- Task: hold a forklift's hand tiller above its turning drive unit.
- Datum: steering axis and deck top; x across, y rearward, mm.
- Deck threads: four M10 at (±262, ±28).
- The drive unit stands beneath: radius 172 near the deck, up to 355 high.
- The tiller's swivel plate, 120 wide, is welded on from below, from y = -40 rearward.
- A plastic cover in two halves rests on top at 565.4; four M6 screws at (±170, ±28).
- A safety controller hangs on the side at +x: two M5 screws 198 apart, one above the other, centred 277 high.
- Ballast begins at y = 68; the hood's inside is at x = ±343.
- Someone may pull the tiller's head with 300 N in any direction, 1,017 above the deck.
- One per truck, 150 a year; indoor use.

A portal of one flat bar gets over the drive unit without a single weld of its own. The bar is 100 x 8 mm S235, bent four times at 12 mm inside radius, then drilled and tapped. It is powder coated only after the swivel plate is welded on.

The legs' inner faces stand at ±200 mm, 28 mm clear of the drive unit. The feet turn outward to ±282 mm, so their screws can be reached from above, within the hood. A width of 100 mm leaves 18 mm to the ballast and carries both rows of cover screws.

Sideways pull is the hard case. The 300 N acts about 455 mm above the top span, and each half of the span takes half that moment: 68 N m over a section modulus of 1,067 mm³ is 64 MPa. A pull fore and aft gives the legs about 11 MPa and twists the span to 32 MPa in shear.

The bar's 8 mm also holds the M6 and M5 threads directly.

The model, in build123d:

```python
"""Tiller bridge."""

from build123d import *

BULK_TOP = 826
DECK_Z = 253
DECK_T = 30
DECK_TOP = DECK_Z + DECK_T
COVER_WALL = 3.6
COVER_H = 26
COVER_SCREWS = [(x, y) for x in (-170, 170) for y in (-28, 28)]
BRIDGE_X, BRIDGE_W, BRIDGE_T, BRIDGE_FEET = 208, 100, 8, [(x, y) for x in (-262, 262) for y in (-28, 28)]
BRIDGE_TOP = BULK_TOP + COVER_H - COVER_WALL
SAFETY_Z = 560
SAFETY_EARS = 198
CLEAR = {3: 3.4, 4: 4.5, 5: 5.5, 6: 6.6, 8: 9, 10: 11, 12: 13.5, 16: 17.5}
WAY = {"x": Vector(1, 0, 0), "y": Vector(0, 1, 0), "z": Vector(0, 0, 1)}
CUT = Mode.SUBTRACT


def across(axis, at):
    return {"x": Plane.YZ.offset(at), "y": Plane.XZ.offset(-at), "z": Plane.XY.offset(at)}[axis]


def outline(axis, at, corners):
    """A polygon; a third number at a corner is its radius."""
    with BuildSketch(across(axis, at)) as sketch:
        Polygon(*[c[:2] for c in corners], align=None)
        for u, v, radius in (c for c in corners if len(c) > 2 and c[2]):
            fillet(sketch.vertices().sort_by_distance((u, v, 0))[0], radius)
    return sketch.sketch


def circles(axis, at, centres, d):
    with BuildSketch(across(axis, at)) as sketch:
        with Locations(*centres):
            Circle(d / 2)
    return sketch.sketch


def prism(axis, corners, start, end, mode=Mode.ADD):
    extrude(outline(axis, start, corners), end - start, dir=WAY[axis], mode=mode)


def bosses(axis, centres, d, start, end, mode=Mode.ADD):
    extrude(circles(axis, start, centres, d), end - start, dir=WAY[axis], mode=mode)


def holes(axis, centres, d, start, end):
    bosses(axis, centres, d, start, end, CUT)


def mirrored(half):
    return [*half, *((-u, *rest) for u, *rest in reversed(half) if u)]


def shifted(points, by):
    return [(u + by[0], v + by[1], *rest) for u, v, *rest in points]


def folded(path, t, radius):
    """The section of a bent sheet: one face follows the path, and the metal lies to its left."""
    points = [Vector(*p) for p in path]
    ways = [(b - a).normalized() for a, b in zip(points, points[1:])]
    near, far = [], []
    for point, before, after in zip(points, [ways[0], *ways], [*ways, ways[-1]]):
        turn, other = before.cross(after).Z, point + Vector(0, 0, t).cross(before + after) / (1 + before.dot(after))
        radii = (0, 0) if abs(turn) < 1e-9 else (radius + t, radius) if turn > 0 else (radius, radius + t)
        near.append((point.X, point.Y, radii[0]))
        far.append((other.X, other.Y, radii[1]))
    return near + far[::-1]


def ears(span):
    return [(0, -span / 2), (0, span / 2)]


BRIDGE_PATH, BRIDGE_R = mirrored([(282, BRIDGE_T), (BRIDGE_X, BRIDGE_T), (BRIDGE_X, BRIDGE_TOP - DECK_TOP)]), 12

high = BRIDGE_TOP - DECK_TOP
with BuildPart() as bridge:
    prism("y", folded(BRIDGE_PATH, BRIDGE_T, BRIDGE_R), -BRIDGE_W / 2, BRIDGE_W / 2)
    holes("z", BRIDGE_FEET, CLEAR[10], 0, BRIDGE_T)
    holes("z", COVER_SCREWS, 6, high - BRIDGE_T, high)
    holes("x", shifted(ears(SAFETY_EARS), (0, SAFETY_Z - DECK_TOP)), 5, BRIDGE_X - BRIDGE_T, BRIDGE_X)

result = bridge.part
```
